Each end of a delivery robot's belly needs a cover that only depot staff can open; behind one of them is the 7.8 kg battery, which pushes on it with 230 N in a kerb hit. From the ground below the robot's middle (y toward this end, z up), the belly is a channel with its underside at z 112 and its sides at x ±130, and its mouth follows a plane that starts at y 335, z 112 and leans outward by 20°, with 4 mm left there for foam tape. The channel's bottom has 5.5 mm holes at x ±70, y 317, and its sides have M6 nuts at y 376, z 272.5; the floor above, at z 296, has slots of 22 × 4.5 mm at x ±90, y 403.5. Nothing may hang below z 100, road spray is constant, and 2,000 are needed a year.

Hooking the cover in place and locking it with two screws makes it quick to open. At 2,000 a year a laser-cut, bent sheet does this without a die. I use 2 mm 5052 aluminium, which bends well and resists road salt under powder coat.

The main wall leans by 20° with the channel's mouth. At its foot a lip of about 30 mm laps under the channel and carries two pressed-in pins for the bottom holes. Two tongues, 5 mm high, enter the floor's slots as the plate is pushed up. The joint at the lip is left open below, so water drains.

Cheeks with 26 mm of flat fold back along the channel's sides with 1 mm of play. Their 8.6 mm holes take shoulder screws with a keyed drive. The battery's push loads these screws across their shoulders, not along their threads. The plate is symmetrical, so one part fits both ends.

The model, in OpenSCAD:

```openscad
// End plate.
// The nose plate; turned round, the battery hatch. It is pushed up, its tongues into the floor and its pins into the spine,
// and locked through its cheeks by two screws that only the fleet's key turns.

$fn = 96;

CLEARANCE = 110;
THIN = 2;
SPINE_X = 130;
SPINE_Z = CLEARANCE + THIN;
END_Y = 335;
END_LEAN = 20;
CHEEK = [6, 176];
CHEEK_W = 26;
HATCH_SHOULDER = 8;
FLOOR_Z = 296;
BOTH = [1, -1];

eps = 0.01;
lap = 0.1; // degrees by which a bend runs into the sheet at each end

x = SPINE_X + 1 - THIN;
bend = 90 - END_LEAN;
y = END_Y - THIN * tan(bend / 2);
rise = (FLOOR_Z - 1 - SPINE_Z) / cos(END_LEAN) - THIN * tan(bend / 2);
cheek_l = CHEEK[1] - CHEEK[0];

function unit(v) = v / norm(v);

// The arc that rounds corner p, between its neighbours a and b.
function rounded(a, p, b, r, steps = 24) =
    let (
        u = unit(a - p),
        w = unit(b - p),
        half = acos(u * w) / 2,
        centre = p + unit(u + w) * r / sin(half),
        from = p + u * r / tan(half) - centre,
        start = atan2(from[1], from[0]),
        sweep = (cross(u, w) < 0 ? 1 : -1) * (180 - 2 * half)
    )
    [for (k = [0 : steps]) centre + r * [cos(start + sweep * k / steps), sin(start + sweep * k / steps)]];

// Corners of a right half, followed by those of the left.
function mirrored(points) = concat(
    points,
    [for (i = [len(points) - 1 : -1 : 0]) [-points[i][0], points[i][1], points[i][2]]]
);

// A closed outline through [u, v] corners; a third number rounds that corner.
module outline(points) {
    n = len(points);
    xy = [for (p = points) [p[0], p[1]]];
    polygon([
        for (i = [0 : n - 1])
            each is_undef(points[i][2])
                ? [xy[i]]
                : rounded(xy[(i + n - 1) % n], xy[i], xy[(i + 1) % n], points[i][2])
    ]);
}

// A bend on the edge of a sheet, centred on the x axis with the sheet at -y, and the wall beyond it.
// The children are the wall, drawn flat from that edge towards +y.
module flange(width, angle) {
    translate([0, 0, 2 * THIN]) {
        rotate([0, 90, 0])
            rotate([0, 0, -lap])
                translate([0, 0, -width / 2])
                    rotate_extrude(angle = angle + 2 * lap)
                        translate([THIN, 0])
                            square([THIN, width]);
        rotate([angle, 0, 0])
            translate([0, 0, -2 * THIN])
                children();
    }
}

module cheek() {
    flange(cheek_l, 90)
        linear_extrude(THIN)
            outline(mirrored([[cheek_l / 2, 0], [cheek_l / 2, CHEEK_W, 3]]));
}

module wall() {
    linear_extrude(THIN)
        outline(mirrored([
            [x - 2, 0], [x - 2, 2], [x, CHEEK[0]], [x, CHEEK[1]], [x - 1, rise, 3],
            [100, rise], [99, rise + 5], [81, rise + 5], [80, rise]
        ]));
    for (i = BOTH)
        translate([i * x, (CHEEK[0] + CHEEK[1]) / 2, 0])
            rotate([0, 0, -90 * i])
                cheek();
}

module end_pins() {
    for (i = BOTH)
        translate([i * 70, 317, CLEARANCE - eps])
            cylinder(d = 5.5, h = THIN + 2 * eps);
}

module hatch_screws() {
    translate([0, END_Y, SPINE_Z])
        rotate([90 - END_LEAN, 0, 0])
            for (i = BOTH)
                translate([i * (SPINE_X + 1 + THIN), 165, 16])
                    rotate([0, 90, 0])
                        cylinder(d = HATCH_SHOULDER + 0.6, h = 4 * THIN, center = true);
}

module end_plate() {
    difference() {
        union() {
            translate([0, 0, CLEARANCE])
                linear_extrude(THIN)
                    outline(mirrored([[x - 2, y - 30, 6], [x - 2, y]]));
            translate([0, y, CLEARANCE])
                flange(2 * (x - 2), bend)
                    wall();
        }
        end_pins();
        hatch_screws();
    }
}

end_plate();
```
